Six leads leave a steered wheel unit under its main plate, side by side and parallel to the axle. They must be gripped there so that the twisting loop above cannot pull on their plugs. One lead is 9 mm in diameter, one 7, one 4.5 and three are 3.5.

The plate's underside is flat and is the other jaw. It has two M5 tapped holes, 12 mm deep, 27 mm to each side of the middle, in a line square to the leads. The clamp hangs in the window of a steel side plate: 70 mm wide, centred on that middle, 20 mm along the leads and 53 mm deep below the main plate. Allow for a pull of 50 N on any lead. The sheaths must not be cut. Yearly need: 400.

Six grooves of four widths in a small block would need a mould that 400 pieces a year do not repay. I have it sintered in PA12, which is tough and has no cutter burrs to hurt a sheath. A lead could still chafe on a square groove end where it bends away, so both ends of each groove are rounded by 0.5 mm. That leaves 13 mm of groove to grip the lead.

The block is 66 mm long, 14 mm along the leads and 16 mm deep, so it leaves 2 mm at each end of the window. Each groove is as wide as its lead and 0.3 mm shallower. As drawn, the plate therefore squeezes every lead by the same amount when the block seats, and the screws cannot crush them further. But sintering holds a groove's depth only to about ±0.3 mm, so the squeeze can be anything from nothing to 0.6 mm, and a lead may lie loose. Shallower grooves are no cure, since a 3.5 mm lead already fills 97% of its groove. Instead, each lead must be tugged once the screws are tight, and one that slips must get a turn of 0.15 mm insulating tape where it is gripped, which adds 0.3 mm of squeeze.

The 9 mm lead runs in the middle and the thinner ones beside it. At least 2 mm of nylon stands between neighbouring grooves, or 1 mm where their ends are rounded, and 2 mm beside the screw holes. Under the deepest groove 7.3 mm remains to carry the clamping force across to the two M5 screws. The grip against 50 N has to be tested.

The part in CadQuery (millimetres):

```python
"""Steering lead clamp. z = 0 is the main plate's underside; x runs along the leads from the unit's steering axis, 83 mm from the clamp's middle."""

import cadquery as cq

CLEAR = {3: 3.4, 4: 4.5, 5: 5.5, 6: 6.6, 8: 9, 10: 11}
SIDE_X = -83
SCREWS = (-27, 27)
LEADS = [(9, 0), (7, -10), (4.5, 14.5), (3.5, -17.5), (3.5, 20.5), (3.5, 8.5)]  # diameter, y
COMB_W, COMB_H, COMB_END, COMB_BITE = 14, 16, 6, 0.3  # the grooves are shallower than the leads
COMB_ROUND = 0.5  # on the grooves' ends, where the leads bend away

first, last = SCREWS
clamp = (
    cq.Workplane("XY", origin=(SIDE_X, (first + last) / 2, 0))
    .rect(COMB_W, last - first + 2 * COMB_END)
    .extrude(-COMB_H)
    .edges("|Z")
    .fillet(3)
)

for d, y in LEADS:
    groove = (
        cq.Workplane("YZ", origin=(SIDE_X, y, 0))
        .slot2D(2 * (d - COMB_BITE), d, 90)
        .extrude(COMB_W, both=True)
    )
    clamp = clamp.cut(groove)

groove_ends = cq.selectors.BoxSelector(
    (SIDE_X - COMB_W, first, -COMB_H + 0.1), (SIDE_X + COMB_W, last, -0.1)
)
clamp = clamp.faces("|X").edges(groove_ends).fillet(COMB_ROUND)

screw_holes = (
    cq.Workplane("XY")
    .pushPoints([(SIDE_X, y) for y in SCREWS])
    .circle(CLEAR[5] / 2)
    .extrude(-COMB_H)
)
result = clamp.cut(screw_holes)
```
